Under the neck of a robot's forearm, the cable harness ends and the tool's lines begin. One bracket carries the fittings there. Places are (across, up) in mm from the forearm's axis, seen from the front.

- The neck has two bosses with M6 threads at (−60, −70) and (0, −93), level with each other. Beside them the neck is 162 mm in diameter.
- A signal socket (90 g) has M4 threads at (−30, −147) and (22, −147).
- A valve block (140 g) has M4 threads at (38, −120) and (38, −142).
- Both hang behind the bracket, and so does a harness clamp centred on (−45.5, −115). Its two 5.5 mm holes are 66 mm apart on a line at 70° to the horizontal.
- The harness tugs at the clamp as the elbow swings.
- Coolant spray.
- Build rate: 1,500 a year.

All the fittings share one plane with the two bosses, so a flat plate does the job. It is laser cut from 3 mm mild steel, then drilled, tapped and painted.

Its upper edge is a hollow arc of 83 mm radius round the neck, which leaves 2 mm of air. From there the plate reaches down only as far as the lowest screws need, to 156 mm below the axis.

Socket and valve block are screwed on from the front through 4.5 mm holes. The clamp's screws come from behind, so the plate itself has two M5 threads. In 3 mm of steel that is nearly four turns. They put some 40 mm² in shear, which at 135 MPa bears about 5 kN a screw: ample for a clamp that squeezes rubber and takes the harness's tug, with thread lock against vibration.

Between the clamp's threads the plate is left whole. The clamp's rubber covers it there from behind, so nothing could pass through a hole.

CAD program (CadQuery, mm):

```python
"""Hose bracket."""

import math
import cadquery as cq


def polar(radius, angle, at=(0, 0)):
    return at[0] + radius * math.cos(math.radians(angle)), at[1] + radius * math.sin(math.radians(angle))


def circle_of(count, pcd, start=0, at=(0, 0)):
    return [polar(pcd / 2, start + k * 360 / count, at) for k in range(count)]


def outline(corners):
    """Arcs about the corners (x, y, radius), joined by tangent lines; a negative radius is a hollow."""
    pairs = list(zip(corners, corners[1:] + corners[:1]))
    normals = [math.degrees(math.atan2(b[1] - a[1], b[0] - a[0]) - math.acos((a[2] - b[2]) / math.dist(a[:2], b[:2]))) for a, b in pairs]
    wire = cq.Workplane("XY").moveTo(*polar(corners[0][2], normals[-1], corners[0]))
    for k, (x, y, r) in enumerate(corners):
        sweep = (normals[k] - normals[k - 1]) % 360 - (360 if r < 0 else 0)
        start, middle, end = (polar(r, normals[k - 1] + sweep * part, (x, y)) for part in (0, 0.5, 1))
        if k > 0:
            wire = wire.lineTo(*start)
        wire = wire.threePointArc(middle, end)
    return wire.close()


THICKNESS = 3
CLAMP_SPAN = 66
CLAMP_SCREW = 5
BRACKET_SCREWS = [(-60, -70), (0, -93)]
BRACKET_CLAMP, BRACKET_CLAMP_TURN = (-45.5, -115), 70  # the harness clamp, behind the bracket
BRACKET_THREADS = circle_of(2, CLAMP_SPAN, BRACKET_CLAMP_TURN, BRACKET_CLAMP)
SOCKET_SCREWS = [(-30, -147), (22, -147)]
VALVE_SCREWS = [(38, -120), (38, -142)]
HOSE_BRACKET = [(-66, -152, 4), (42, -152, 4), (42, -114, 4), (24, -100, -8), (2, -92, 8), (0, 0, -83), (-61, -70, 9)]

result = (
    outline(HOSE_BRACKET)
    .extrude(THICKNESS)
    .faces(">Z")
    .workplane(origin=(0, 0, 0))
    .tag("top")
    .pushPoints(BRACKET_SCREWS)
    .hole(6.6)
    .workplaneFromTagged("top")
    .pushPoints(SOCKET_SCREWS + VALVE_SCREWS)
    .hole(4.5)
    .workplaneFromTagged("top")
    .pushPoints(BRACKET_THREADS)
    .hole(CLAMP_SCREW)
)
```
